This part is the output of a small planetary gearbox. It carries three planet gears and turns a track's drive wheel through a sealed lid. Heights are from the belt's middle plane, positive toward the gears.

- Planets: nylon, bore 4.45 mm with a 0.3 mm chamfer at its lower end, 9 mm from the axis at 120°, lying from 5.9 to 12.85. An end wall stands at 13.
- Sun gear: 8.3 mm across, starting at 5.7.
- Lid: inner face at 2.9, opening 10.6 mm. An O-ring 10 × 1.5 sits at 1.8 in a seat 12.6 mm across.
- Drive wheel: a 7.15 mm square socket with 0.8 mm corners, from −0.4 to −5.7, widened to 8 mm at its mouth.
- A fixed 3 mm steel pin runs through the whole axis.
- Room between lid and ring gear: 30.5 mm across.
- Torque 0.48 N m rated, 1.4 N m peak, both ways, at 50 rpm.
- Greased inside, wet beyond the lid. 120,000 a year.

One acetal moulding has three jobs: to hold the planets, to seal and to drive. Acetal also runs well against nylon gears and a steel pin.

The plate is 25 mm across and 2.3 mm thick, and passes under the sun with 0.4 mm to spare. Three 4.2 mm pins stand on it. Low shoulders round their feet keep the planets off the plate.

At peak each pin carries 1.4 / (3 × 0.009) = 52 N. The load acts 3.6 mm above the shoulder, so the bending stress is 187 / 7.3 = 26 MPa. At a sharp root, with the 0.1 mm or so that a mould leaves there, the stress in the corner would be about 2.5 × 26 = 65 MPa, which is acetal's yield. So each root has a radius of 0.3 mm, which brings this down to about 1.9 × 26 = 49 MPa and clears the chamfer in the planet's bore.

The neck is 10.2 mm, which squeezes the O-ring from 1.5 to 1.2 mm, or 20 %. Below it a 7 mm square enters the wheel. Peak torque gives it about 1,400 / (0.208 × 7³) = 20 MPa in shear. If its root at the neck were sharp, with 0.1 mm there, the corner would see about 2.3 × 20 = 46 MPa, and acetal yields in shear at about 0.58 × 65 = 38 MPa. So this root also has a radius of 0.3 mm, which brings the stress down to about 1.8 × 20 = 36 MPa, just under yield, and clears the socket's widened mouth. Its corners have a radius of 0.8 mm to match the socket. The bore is 3.15 mm, with a lead-in for the pin.

The O-ring on the neck closes only its outside, and alone it would let water pass through the wheel's socket and the 0.075 mm gap round the pin to the gears. So the bore has a seat 4.6 mm across and 1.3 mm deep in the plate's upper face, for an O-ring 3 × 1 on the pin. That ring is squeezed from 1 to 0.8 mm, also 20 %, and the sun above keeps it in. The pin enters from below and would push the ring out, so the ring is slid down the pin afterwards, before the sun goes on. The seat's mouth is widened to 5 mm, the ring's own size, to lead it in.

CAD program (CadQuery, mm):

```python
"""Planet carrier."""

import cadquery as cq

DRAFT = 0.6

GEAR_M = 0.6
SUN = 12
PLANET = 18
ORBIT = GEAR_M * (SUN + PLANET) / 2
CASE_IN = 13
PIN_D = 3
SQUARE = 7
SQUARE_R = 0.8
PLANET_PIN = 4.2
CARRIER_FACE = 3
NECK = 10.2
DRIVE_WEB = -0.4
FOOT_R = 0.3  # roots of the planets' pins and of the square
SEAT_D, SEAT_DEPTH = 4.6, 1.3  # for an O-ring 3 x 1 on the steel pin

TOP = 5.3
END = -5.4
NECK_END = DRIVE_WEB + 0.1


def turned(profile):
    """Revolves (r, z) corners about the Z axis."""
    return cq.Workplane("XZ").polyline(profile).close().revolve(360, (0, 0), (0, 1))


# the disc and its neck, which runs in the O-ring
carrier = turned([
    (0, TOP),
    (ORBIT + 3.5, TOP),
    (ORBIT + 3.5, CARRIER_FACE),
    (NECK / 2, CARRIER_FACE),
    (NECK / 2, DRIVE_WEB + 0.4),
    (NECK / 2 - 0.1, NECK_END),
    (0, NECK_END),
])

# the planets' pins on their shoulders, with round roots
pin = (
    cq.Workplane("XZ", origin=(ORBIT, 0, 0))
    .moveTo(0, TOP)
    .lineTo(PLANET_PIN / 2 + 1, TOP)
    .lineTo(PLANET_PIN / 2 + 1, 5.8)
    .lineTo(PLANET_PIN / 2 + FOOT_R, 5.8)
    .tangentArcPoint((PLANET_PIN / 2, 5.8 + FOOT_R), relative=False)
    .lineTo(PLANET_PIN / 2, CASE_IN - 0.3)
    .lineTo(0, CASE_IN - 0.3)
    .close()
    .revolve(360, (0, 0), (0, 1))
)
for angle in (0, 120, 240):
    carrier = carrier.union(pin.rotate((0, 0, 0), (0, 0, 1), angle))

# the square, narrowing toward its end by the mould's draft
square = (
    cq.Workplane("XY", origin=(0, 0, NECK_END))
    .workplane(invert=True)
    .placeSketch(cq.Sketch().rect(SQUARE, SQUARE).vertices().fillet(SQUARE_R))
    .extrude(NECK_END - END, taper=DRAFT)
)
root = cq.selectors.BoxSelector(
    (-SQUARE / 2 - 0.5, -SQUARE / 2 - 0.5, NECK_END - 0.1),
    (SQUARE / 2 + 0.5, SQUARE / 2 + 0.5, NECK_END + 0.1),
    boundingbox=True,
)
carrier = carrier.union(square).edges(root).fillet(FOOT_R)
carrier = carrier.faces("<Z or >Z").edges().chamfer(0.4)

# the bore; its seat keeps water in the bore from the gears
bore_r = (PIN_D + 0.15) / 2
carrier = carrier.cut(turned([
    (0, END),
    (bore_r + 0.4, END),
    (bore_r, END + 0.4),
    (bore_r, TOP - SEAT_DEPTH),
    (SEAT_D / 2, TOP - SEAT_DEPTH),
    (SEAT_D / 2, TOP - 0.2),
    (SEAT_D / 2 + 0.2, TOP),
    (0, TOP),
]))

result = carrier
```
